Behind the sweeping roller of a robot vacuum, grit is thrown backward and must be held at the suction mouth. A wiping blade is needed there. Heights are in mm from the floor.

- It hangs in a plastic guard whose underside is at 5.5. The guard has a slot 132.4 long and 1.4 wide, and above it a recess 3.8 wide from 6.8 to 8.
- The chassis closes the recess at 8 once the guard is fitted.
- It must touch a hard floor along its whole length, bend over sills and carpet, and spring back.
- The owner can replace it without tools or glue.
- 100,000 a year.

Everything about this blade is the same along its length, so I extrude a rubber profile and cut it to 132 mm. That needs one cheap die instead of a mould, and the cut ends need no finish.

Natural rubber bends readily and recovers, and it resists wear by grit. The blade is 1.2 mm thick in the guard's slot, with 0.1 of play on each side, and narrows to 0.8 at the floor, so that the bend spreads down the blade instead of gathering at the slot. 6.5 mm hangs free below the guard, enough to fold back over a sill.

A T-shaped head, 3.6 wide and 1.2 high, drops into the recess from above. The chassis then shuts it in, so the blade has no fastening and lifts out when the guard is off. Total height is 9 mm, which puts the tip of the free blade 1 mm below the floor, so that the blade always rests on a hard floor slightly bent. A blade 8 mm high only just meets the floor, with no bite: a few tenths of error in profile, guard or tyres lift it clear, and grit passes under it.

The model, in OpenSCAD:

```openscad
// Squeegee.

$fn = 96;

FLOOR_Z = 8;
ROLLER_L = 132;
GUARD_Z = 5.5;
SQUEEGEE_T = 1.2;
SQUEEGEE_HEAD = [3.6, 1.2];
SQUEEGEE_BITE = 1;  // the free blade reaches this far below a hard floor, and bends on it

SQUEEGEE_HALF = [
    [0.4, -SQUEEGEE_BITE],
    [SQUEEGEE_T / 2, GUARD_Z],
    [SQUEEGEE_T / 2, FLOOR_Z - SQUEEGEE_HEAD[1]],
    [SQUEEGEE_HEAD[0] / 2, FLOOR_Z - SQUEEGEE_HEAD[1]],
    [SQUEEGEE_HEAD[0] / 2, FLOOR_Z]
];
SQUEEGEE_SECTION = concat(
    SQUEEGEE_HALF,
    [for (i = [len(SQUEEGEE_HALF) - 1 : -1 : 0]) [-SQUEEGEE_HALF[i][0], SQUEEGEE_HALF[i][1]]]
);

module blade() {
    rotate([90, 0, 90])
        linear_extrude(height = ROLLER_L, center = true)
            polygon(SQUEEGEE_SECTION);
}

blade();
```
